- Joins a palletizing arm to four rail blocks on a mast, and is lifted with them.
- Datum: middle of the lower edge.
- Behind: blocks at (±103, 54) and (±103, 299), four M8 each on 40 × 40; rail clamps at (±103, 176.5), four M6 each on 22 × 22.
- In front: the arm's flange, 300 × 222, lies flat. Ten M10 at x ±45, ±135, y 17 and 205, and at (±135, 111); 8 mm pins at (±135, 158).
- Gearbox nose, 80 across, at (8, 283), adjusted ±2 sideways; its bracket has M8 on 110 × 92.
- Oiling pinion, 57 across, at (12.5, 113.4); its holder is centred in the plate by a 59.96 spigot, and has M5 at ±35.
- A cable bracket hangs below: M8 at x 70 and 105.
- Loads: 1.62 kN down, 1.5 kN m tilting; 4 kN m of yaw at an end stop. Lift's reserve: 380 N.
- 60 a year.

Everything on this plate is lifted, so weight counts. At 310 × 352 × 25 it weighs about 6.5 kg in 6061 and would weigh 19 in steel. The 12.5 kg saved is 123 N, about a third of what the lift has to spare.

It is milled on both faces, since the blocks behind and the arm in front both take their alignment from it. The 25 mm thickness leaves 16 mm under the M8 counterbores. The block and clamp screws have to be sunk, because the arm's flange lies over some of them.

The gearbox's window is 88 across: 4 mm round the nose, enough for the ±2 of adjustment. The oiling pinion's bore is 60, so the 57 mm pinion can be drawn out forwards. The M10, M8 and M5 holes for what is mounted in front are tapped in the plate, and two M8 threads in the lower edge carry the cable bracket.

The model, in FreeCAD:

```python
"""Carriage plate."""

import FreeCAD as App
import Part
from FreeCAD import Vector
import math


def row(count, pitch, middle=0):
    return [middle + pitch * (k - (count - 1) / 2) for k in range(count)]


def grid(xs, ys):
    return [(x, y) for x in xs for y in ys]


def both(v, middle=0):
    return [middle - v, middle + v]


PRESS = 0.03  # taken off the hole that a dowel is pressed into
LEAD_IN = 0.5
PITCH = {3: 0.5, 4: 0.7, 5: 0.8, 6: 1, 8: 1.25, 10: 1.5, 12: 1.75, 16: 2, 20: 2.5}
CLEAR = {3: 3.4, 4: 4.5, 5: 5.5, 6: 6.6, 8: 9, 10: 11, 12: 13.5, 16: 17.5}
CORE = {3: 2.5, 4: 3.3, 5: 4.2, 6: 5, 8: 6.8, 10: 8.5, 12: 10.2, 16: 14, 20: 17.5}
SINK = {6: (11, 6.6), 8: (15, 8.6), 10: (18, 10.6), 12: (20, 13)}  # counterbores for ISO 4762: diameter, depth
RAIL_X = 103
BLOCK_HOLES = grid(both(20), both(20))
CARRIAGE_W, CARRIAGE_H, CARRIAGE_T = 310, 352, 25
BLOCKS = grid(both(RAIL_X), [54, 299])
BLOCK_SCREWS = [(x + u, y + v) for x, y in BLOCKS for u, v in BLOCK_HOLES]
RAIL_CLAMPS = grid(both(RAIL_X), [(BLOCKS[0][1] + BLOCKS[1][1]) / 2])
RAIL_CLAMP_HOLES = grid(both(11), both(11))
RAIL_CLAMP_SCREWS = [(x + u, y + v) for x, y in RAIL_CLAMPS for u, v in RAIL_CLAMP_HOLES]
FLANGE_H = 222
FLANGE_R = 4
FLANGE_SCREWS = grid(row(4, 90), both(94, FLANGE_H / 2)) + grid(both(135), [FLANGE_H / 2])
FLANGE_DOWELS, SMALL_DOWEL = grid(both(135), [FLANGE_H / 2 + 47]), (8, 24)
LIFT_MODULE = 3
LIFT_TEETH = 20
FELT_TEETH = 17
LIFT_AT, LIFT_WINDOW = (8, 283), 88
BRACKET_SLOTS = grid(both(55), both(46))
TOOTH = math.pi * LIFT_MODULE
RACK_X = LIFT_AT[0] + LIFT_MODULE * LIFT_TEETH / 2  # pitch line
FELT_AT = (RACK_X - LIFT_MODULE * FELT_TEETH / 2, LIFT_AT[1] - 18 * TOOTH)  # behind the arm's hollow, from where it is oiled and drawn out
FELT_WAY = 60
HOLDER_SCREWS = grid(both(35), [0])
CHAIN_ARM_SCREWS, CARRIAGE_THREAD = [70, 105], 18
DOWN, INWARD = Vector(0, 0, -1), Vector(0, 1, 0)


def through(points, d):
    return [Part.makeCylinder(d / 2, CARRIAGE_T + 2, Vector(x, y, -1)) for x, y in points]


def blind(places, d, depth, way):
    return [Part.makeCylinder(d / 2, depth, p, way) for p in places]


def drilled(places, d, depth, way):
    tip = d / 2 / math.tan(math.radians(59))
    return blind(places, d, depth, way) + [Part.makeCone(d / 2, 0, tip, p + way * depth, way) for p in places]


def tapped(places, m, depth, way):
    return blind(places, m, depth, way) + drilled(places, CORE[m], depth + 3 * PITCH[m], way)


def counterbored(points, m):
    places = [Vector(x, y, CARRIAGE_T) for x, y in points]
    return through(points, CLEAR[m]) + blind(places, *SINK[m], DOWN)


def rims(part, d, z):
    """The circular edges of that diameter at that height."""
    return [e for e in part.Edges if isinstance(e.Curve, Part.Circle)
            and abs(2 * e.Curve.Radius - d) < 0.01 and abs(e.Curve.Center.z - z) < 0.01]


BRACKET_SCREWS = [(LIFT_AT[0] + x, LIFT_AT[1] + y) for x, y in BRACKET_SLOTS]
CARRIAGE_HOLDER_HOLES = [(FELT_AT[0] + x, FELT_AT[1] + y) for x, y in HOLDER_SCREWS]
CARRIAGE_EDGE_HOLES = [Vector(x, 0, CARRIAGE_T / 2) for x in CHAIN_ARM_SCREWS]

plate = Part.makeBox(CARRIAGE_W, CARRIAGE_H, CARRIAGE_T, Vector(-CARRIAGE_W / 2, 0, 0))
plate = plate.makeFillet(FLANGE_R, [e for e in plate.Edges if e.BoundBox.ZLength > CARRIAGE_T / 2])
plate = plate.cut(through([LIFT_AT], LIFT_WINDOW))
plate = plate.cut(counterbored(BLOCK_SCREWS, 8))
plate = plate.cut(counterbored(RAIL_CLAMP_SCREWS, 6))
plate = plate.cut(through(FLANGE_SCREWS, 10))
plate = plate.cut(through(BRACKET_SCREWS, 8))
plate = plate.cut(through([FELT_AT], FELT_WAY))
plate = plate.makeChamfer(LEAD_IN, rims(plate, FELT_WAY, CARRIAGE_T))
plate = plate.cut(through(CARRIAGE_HOLDER_HOLES, 5))
plate = plate.cut(through(FLANGE_DOWELS, SMALL_DOWEL[0] - PRESS))
plate = plate.cut(tapped(CARRIAGE_EDGE_HOLES, 8, CARRIAGE_THREAD, INWARD))

result = plate
Part.show(result)
```
